- Holds the pivot pin of a rocking wheel arm on a carrier's floor tray; two per carrier, 600 a year.
- Datum: tray top, directly under the middle of the pin; x along the pin, mm.
- Pin: 16 diameter at z 30.6, pressed into one side and held by a circlip at the other.
- Between the supports turns a sleeve 35 in diameter, 74 long over its bush flanges. It needs 0.3 of play at each end.
- The arm, a plate at x -34 to -24.5, swings ±2.5° with a rounded boss of radius 24 about the pin.
- Tray: 6.6 holes on 34 (x) × 24 (y), and places for 6 mm dowels at y ±14.
- Cross plates stand at y ±26.5.
- Load: 1.6 kN down through the pin and 190 N lengthwise when braking.
- The arm goes in and out as a unit with this part on it.

Two lugs and a foot make a U, folded from one 4.76 mm S235 blank. The lugs stand 74.6 mm apart, which is the sleeve with its play. Folding can't hold two bores in line, so both lugs are reamed in one pass afterwards.

The load is light for this section: 800 N a lug on 16 × 4.76 mm is 10.5 MPa. The 10 mm of metal above the pin follows from a simple rounded outline. Each lug is 46 mm wide at the foot, which leaves 3.5 mm to the cross plates, and narrows toward the top.

The sleeve lies over the foot and blocks a key from above. So the screws come up through the tray into clinch nuts in the foot. The nuts stand 4 mm high, under a sleeve that clears the foot by 8 mm, and beside the arm's plate. Two dowels pressed into the foot set the pivot's place, so the screws only clamp.

The part in FreeCAD (millimetres):

```python
"""Clevis. The sleeve covers its foot, so the screws come from under the tray, into clinch nuts."""

import FreeCAD as App
import Part
from FreeCAD import Vector

TRAY = 3.42
CLEVIS = 4.76
CLINCH = {4: (5.4, 7.9, 2), 6: (8.7, 11, 4)}  # clinch nuts: shank, body, height
TRAY_Z = 28
FLOOR_Z = TRAY_Z + TRAY
PIVOT_Z = 62
PIN_D = 16
BUSH_FLANGE_T = 3
SLEEVE_L = 68
END_PLAY = 0.3
CLEVIS_IN = SLEEVE_L / 2 + BUSH_FLANGE_T + END_PLAY
CLEVIS_L = 46
CLEVIS_R = 18
CLEVIS_SCREWS = (34, 24)
CLEVIS_DOWELS = 28
DOWEL_D = 6


def fold(shape, x, z, radius):
    """Rounds the two lower edges along Y, at -x and x."""
    edges = [e for e in shape.Edges
             if abs(e.CenterOfMass.z - z) < 0.01 and abs(abs(e.CenterOfMass.x) - x) < 0.01]
    return shape.makeFillet(radius, edges)


x, pin_z, foot = CLEVIS_IN + CLEVIS, PIVOT_Z - FLOOR_Z, 24
top = pin_z + CLEVIS_R

half = [(CLEVIS_L / 2, 0), (CLEVIS_L / 2, foot), (CLEVIS_R * 0.8, top)]
points = [Vector(-x, y, z) for y, z in half + [(-y, z) for y, z in half[::-1]]]
side = Part.Face(Part.makePolygon(points + points[:1]))
clevis = side.extrude(Vector(2 * x, 0, 0))
clevis = clevis.makeFillet(12, [e for e in clevis.Edges
                                if abs(e.CenterOfMass.z - top) < 0.01 and abs(e.CenterOfMass.x) < 0.01])

# a bent sheet: each inside radius is its thickness
clevis = fold(clevis, x, 0, 2 * CLEVIS)
inside = Part.makeBox(2 * CLEVIS_IN, CLEVIS_L + 2, top, Vector(-CLEVIS_IN, -CLEVIS_L / 2 - 1, CLEVIS))
clevis = clevis.cut(fold(inside, CLEVIS_IN, CLEVIS, CLEVIS))

holes = [Part.makeCylinder(PIN_D / 2, 2 * x + 2, Vector(-x - 1, 0, pin_z), Vector(1, 0, 0))]
for i in (-1, 1):
    for j in (-1, 1):
        at = Vector(i * CLEVIS_SCREWS[0] / 2, j * CLEVIS_SCREWS[1] / 2, -1)
        holes.append(Part.makeCylinder(CLINCH[6][0] / 2, CLEVIS + 2, at))
    holes.append(Part.makeCylinder((DOWEL_D - 0.02) / 2, CLEVIS + 2, Vector(0, i * CLEVIS_DOWELS / 2, -1)))
clevis = clevis.cut(holes)

result = clevis.removeSplitter()
Part.show(result)
```
